Six microphones listen ahead of a pipe crawler from one round body, which this piece forms. Ten a year. Datum: centre of the front face; y up, depths backward, mm.

- Face insert, carrying the microphones: 139.9 across, 82 bore, 8 thick, flush in front. Screws: six M2.5 on a 90 circle, from 30 degrees; a 3 mm dowel at (0,−52.6). It has one O-ring in its rim and one in its back.
- A ring-shaped circuit board hangs behind the insert, radius 55.8 to 66.2; it needs 4.5 of depth, and 2 more over its plug at (0,61).
- Sensor housing, from behind: spigot 82; flange 108 across, 4 thick, flush at depth 20; six M2.5 on a 101 circle, from 0 degrees.
- Cable block behind: M2.5 at (±9,65), cable way 9 at (0,61), sealed.
- Sewage outside. Normally there is no pressure inside, but it must bear 1 bar.
- At most 150 across, and light, since it rides on a lift.

Nearly every face here is round and must share one axis, so the ring is turned from 6061-T6 in two chuckings. The board's room and the holes are then milled, and it is black anodised.

It is 144 mm across, which leaves a 2 mm rim round the insert. The mouth opens at 18 degrees, so the insert's rim O-ring slides in without being cut. Behind the insert a trough 5 mm deep takes the board, with a deeper pocket for the plug.

Between insert and housing there is a web of only 8 mm, tapped from both sides. The two sets of holes are drilled about 7 and 6 mm deep and would meet, but they stand 30 degrees apart, so each stays blind.

At 1 bar the insert is pushed out with 0.8 kN, some 130 N a screw. The cable way at the back has a counterbore for its O-ring.

The model, in build123d:

```python
"""Ring."""

import math
from build123d import *

SIDES = (1, -1)
UP = (0, 0, 1)
DOWN = (0, 0, -1)
CUT = Mode.SUBTRACT
PITCH = {2: 0.4, 2.5: 0.45, 3: 0.5, 4: 0.7, 5: 0.8, 6: 1.0, 8: 1.25}
CORD = 1.5
GROOVE_DEEP = 1.15
TIGHT = 0.02
DOWEL_D, DOWEL_L, DOWEL_PROUD = 3, 8, 3  # ISO 2338
LEAD_IN = 0.4  # the chamfer at the mouth of a fitted hole
EDGE_BREAK = 0.3  # on edges that a hand meets
RING_D, RING_T, RING_BORE, INSERT_D, INSERT_T = 144, 20, 82, 140, 8
INSERT_PCD = 90
MIC_ROOM = (55.5, 66.5)
MIC_ROOM_DEEP = 13
INSERT_DOWEL = (0, -52.6)
RING_LEAD_IN = (0.6, 1.8)  # 18 degrees, for the insert's outer O-ring
FLANGE_D = 108
FLANGE_T = 4
FLANGE_PCD = 101
PORT_BLOCK_SCREW = (9, 65)
MIC_WAY_Y = 61
MIC_WAY_D = 9
MIC_PLUG_ROOM = (10.8, 2)


def polar(r, angle):
    return (r * math.cos(math.radians(angle)), r * math.sin(math.radians(angle)))


def circle_of(pcd, count, start=0):
    return [polar(pcd / 2, start + 360 * k / count) for k in range(count)]


def on(point, way):
    """The place at a point whose z looks along way."""
    return Plane(point, z_dir=way).location


def outline(*points):
    """A polygon through (u, v) or, with a rounded corner, (u, v, radius)."""
    face = Face(Wire.make_polygon([p[:2] for p in points]))
    for u, v, r in (p for p in points if len(p) == 3):
        face = face.fillet_2d(r, [face.vertices().sort_by_distance((u, v, 0))[0]])
    return face


def disc(d, u=0.0, v=0.0):
    return Face(Wire.make_circle(d / 2, Plane((u, v, 0))))


PLAN = Plane.XY


def slab(plane, sketch, start, end, mode=Mode.ADD):
    """Extrudes a sketch between two distances from its plane."""
    extrude(plane.offset(start) * sketch, amount=end - start, dir=plane.z_dir, mode=mode)


def turned(*points, mode=Mode.ADD):
    """Revolves a section of (radius, z) corners about z."""
    revolve(Plane.XZ * outline(*points), Axis.Z, mode=mode)


def rims(body, *spots):
    """The round edges of a turned body at these (radius, z)."""
    return [edge for edge in body.edges().filter_by(GeomType.CIRCLE) if any(math.dist((edge.radius, edge.arc_center.Z), spot) < 0.01 for spot in spots)]


def drilled(points, way, d, depth):
    """Holes from points on a face that looks along way."""
    with Locations(*[on(p, way) for p in points]):
        Cylinder(d / 2, depth, align=(Align.CENTER, Align.CENTER, Align.MAX), mode=CUT)


def tapped(points, way, d, depth):
    """Blind threads, drilled on for the tap's lead."""
    drilled(points, way, d, depth)
    drilled(points, way, d - PITCH[d], depth + 2.5 * PITCH[d])


def lead_in(points, way, d, size=LEAD_IN):
    with Locations(*[on(p, way) for p in points]):
        Cone(d / 2, d / 2 + size, size, align=(Align.CENTER, Align.CENTER, Align.MAX), mode=CUT)


def fitted(points, way, d, depth):
    """Holes for a pin, bush, bearing or seal."""
    drilled(points, way, d, depth)
    lead_in(points, way, d)


def dowel_seats(points, way):
    fitted(points, way, DOWEL_D - TIGHT, DOWEL_L - DOWEL_PROUD + 1)


def at_z(spots, z):
    return [(u, v, z) for u, v, *_ in spots]


INSERT_SCREWS = circle_of(INSERT_PCD, 6, 30)
FLANGE_SCREWS = circle_of(FLANGE_PCD, 6)

r = RING_D / 2
with BuildPart() as ring:
    turned((RING_BORE / 2, -INSERT_T), (INSERT_D / 2, -INSERT_T), (INSERT_D / 2, -RING_LEAD_IN[1]), (INSERT_D / 2 + RING_LEAD_IN[0], 0), (r - 0.8, 0), (r, -0.8), (r, 0.8 - RING_T), (r - 0.8, -RING_T),
           (FLANGE_D / 2 + 0.2, -RING_T), (FLANGE_D / 2 + 0.2, FLANGE_T - RING_T), (RING_BORE / 2, FLANGE_T - RING_T))
    chamfer(rims(ring, (INSERT_D / 2 + RING_LEAD_IN[0], 0), (RING_BORE / 2, -INSERT_T)), EDGE_BREAK)
    slab(PLAN, disc(2 * MIC_ROOM[1]) - disc(2 * MIC_ROOM[0]), -MIC_ROOM_DEEP, -INSERT_T, CUT)
    drilled([(0, MIC_WAY_Y, -MIC_ROOM_DEEP)], UP, *MIC_PLUG_ROOM)
    dowel_seats([(*INSERT_DOWEL, -INSERT_T)], UP)
    tapped(at_z(INSERT_SCREWS, -INSERT_T), UP, 2.5, 5.8)
    tapped(at_z(FLANGE_SCREWS, FLANGE_T - RING_T), DOWN, 2.5, 4.7)
    # Under the port block: its blind threads, the way to the board's plug and the seat of its O-ring
    tapped([(s * PORT_BLOCK_SCREW[0], PORT_BLOCK_SCREW[1], -RING_T) for s in SIDES], DOWN, 2.5, 4.7)
    drilled([(0, MIC_WAY_Y, -RING_T)], DOWN, MIC_WAY_D, RING_T - MIC_ROOM_DEEP)
    drilled([(0, MIC_WAY_Y, -RING_T)], DOWN, MIC_WAY_D + 2 * CORD, GROOVE_DEEP)

result = ring.part
```
